- Keeps a band saw from tipping: its head may not be swung and fully raised at once. The bolt slides inside the swivel arm, between the bow's hinge and the fixed swivel post.
- Datum: the point on the bolt's axis nearest the hinge axis; distances run toward the post.
- From 45 degrees of lift, a finger on the hinge shaft pushes the bolt's end, which rests at -5.5. By 85 degrees it has moved about 23 mm.
- The post's surface lies at 422. It has a 14 mm hole there, in line only when the head is square.
- The arm guides the bolt in 12.5 mm holes. One guide ends at 80, the next begins at 332; the bolt is slid in lengthwise through both.
- A return spring, bore 13, stands on the guide at 332 and is 60 long at rest.
- Loads: 150 N at the bow's end, 1.03 m out, press it with 150 x 1.03 / 0.032 = 4.8 kN. Pushed round at 0.84 m from the swivel axis, an upright head shears it at the post's 40 mm radius with 150 x 0.84 / 0.04 = 3.2 kN.
- Grease, some coolant. 1,200 a year.

The bolt must carry a push over a long way, return by itself, and go in through two plain holes. A 12 mm bright bar of C45, turned at its ends, does this.

- **Strength:** the weakest section is a 9 mm groove, with 4800 / 63.6 = 75 MPa of plain compression. At the post the full bar takes 3200 / 113 = 28 MPa in shear. Between the guides 252 mm are free, and a 12 mm bar buckles there only at about 33 kN.
- **Length:** 424.5 mm reaches from the finger to 419, just short of the post. A swung bow therefore stops soon after the finger touches, at about 48 degrees.
- **Nose:** it is rounded at 5.5 mm, so it finds the 14 mm hole although the bolt has play in its guides.
- **Grooves:** a fixed collar could not pass the 12.5 mm holes, so two grooves, 1.2 mm wide, take E-clips once the bolt is in. The clip at 272 carries the spring. The one at 80 meets the upper guide and sets the rest position.

CAD program (FreeCAD, mm):

```python
"""Lock-out bolt. z = 0 is the brief's datum, but z runs from the post toward the hinge: the brief's 80 is z = -80 here."""

from math import cos, radians, sin
import FreeCAD as App
import Part
from FreeCAD import Vector

LOCK_D = 12
LOCK_ENDS = (-419, 5.5)
LOCK_GUIDES = (-332, -80)
LOCK_SPRING = (13, 15.5, 60)
LOCK_GROOVE = 9
Z = Vector(0, 0, 1)


def turned(edges):
    """Revolves a closed profile in the XZ plane about z."""
    return Part.Face(Part.Wire(edges)).revolve(Vector(0, 0, 0), Z, 360)


def ring(inner, outer, bottom, top):
    base = Vector(0, 0, bottom)
    return Part.makeCylinder(outer, top - bottom, base).cut(Part.makeCylinder(inner, top - bottom, base))


E_CLIPS = {6: (12, 0.7), 9: (18.5, 1.1)}  # DIN 6799: outside diameter and thickness by the groove's diameter
LOCK_CLIPS = LOCK_GUIDES[0] + LOCK_SPRING[2], LOCK_GUIDES[1] - E_CLIPS[LOCK_GROOVE][1]  # the spring's collar, and the stop against the upper guide
LOCK_GROOVES = [(at - 0.05, at + E_CLIPS[LOCK_GROOVE][1] + 0.05) for at in LOCK_CLIPS]

radius = 5.5
centre = Vector(LOCK_D / 2 - radius, 0, LOCK_ENDS[0] + radius)
start = centre + Vector(0, 0, -radius)
middle = centre + Vector(radius * cos(radians(-45)), 0, radius * sin(radians(-45)))
end = centre + Vector(radius, 0, 0)
bottom = Vector(0, 0, LOCK_ENDS[0])

LOCK_BOLT = [
    Part.LineSegment(bottom, start).toShape(),
    Part.Arc(start, middle, end).toShape(),
] + Part.makePolygon([
    end,
    Vector(LOCK_D / 2, 0, LOCK_ENDS[1] - 0.5),
    Vector(LOCK_D / 2 - 0.5, 0, LOCK_ENDS[1]),
    Vector(0, 0, LOCK_ENDS[1]),
    bottom,
]).Edges

part = turned(LOCK_BOLT)
for groove in LOCK_GROOVES:
    part = part.cut(ring(LOCK_GROOVE / 2, LOCK_D, *groove))  # DIN 6799 9

result = part
Part.show(result)
```
